A pump controller gets its 70 V motor supply from a mains transformer of about 780 VA, and this note covers the iron.

Both windings sit side by side on one bobbin. Its opening is 50.6 x 60.6 mm, its length 74.4 mm, and its cheeks are 99.4 mm across, measured parallel to the opening's 50.6 mm side. The wrapped coil stands 22 mm out from the middle limb. The primary has 288 turns for 240 V, 50 Hz, and mains may be 10% high. Keep the flux density under 1.5 T even then, and the no-load current low, because the feed is only 10 A.

The transformer lies flat, with the bobbin's 60.6 mm side upright. Four upright M6 bolts clamp the iron between steel frames. They stand on a rectangle of 125 mm across the bobbin by 100 mm along it, about the bobbin's centre, in insulating bushes of 7.7 mm outside diameter. The air around it is at 40 °C or a little more. Yearly need: 400.

Flux decides the section. A 50 mm wide middle limb stacked 60 mm high fills the bobbin with 0.6 mm to spare in width and height. At 264 V it sees 264/(4.44 x 50 x 288 x 0.05 x 0.06) = 1.38 T, or about 1.45 T with 5% of the height lost between sheets. That is inside the limit, but with little to give away.

These are the proportions of standard EI 150 laminations, 150 x 125 mm, so no stamping tool is needed. The outer limbs and yokes are 25 mm wide, half the middle limb, because each carries half its flux. The windows are 25 x 75 mm and leave 3 mm between coil and outer limb.

The material is 0.5 mm electrical steel; solid iron would heat up from eddy currents. E and I sheets are laced into the bobbin from alternate ends, so each joint is bridged by the next sheet. Plain butt joints would act as an air gap and raise the no-load current.

Four 8 mm holes take the bushes. Varnish then bonds the sheets against hum.

CAD program (FreeCAD, mm):

```python
"""Transformer core."""

import FreeCAD as App
import Part
from FreeCAD import Vector

MAIN = (50, 60, 8)


def corners(dx, dy):
    return [(s * dx / 2, t * dy / 2) for s in (-1, 1) for t in (-1, 1)]


def core_holes(core):
    return corners(2.5 * core[0], 2 * core[0])


core = MAIN
gap = 0

a, stack, hole = core
bottom = -stack / 2

body = Part.makeBox(3 * a, 2.5 * a, stack, Vector(-1.5 * a, -1.25 * a, bottom))

cuts = []
for x in (-0.75 * a, 0.75 * a):
    cuts.append(Part.makeBox(a / 2, 1.5 * a, stack, Vector(x - a / 4, -0.75 * a, bottom)))
for x, y in core_holes(core):
    cuts.append(Part.makeCylinder(hole / 2, stack, Vector(x, y, bottom)))
if gap:
    cuts.append(Part.makeBox(a, gap, stack, Vector(-a / 2, 0.75 * a - gap, bottom)))

result = body.cut(cuts).removeSplitter()
Part.show(result)
```
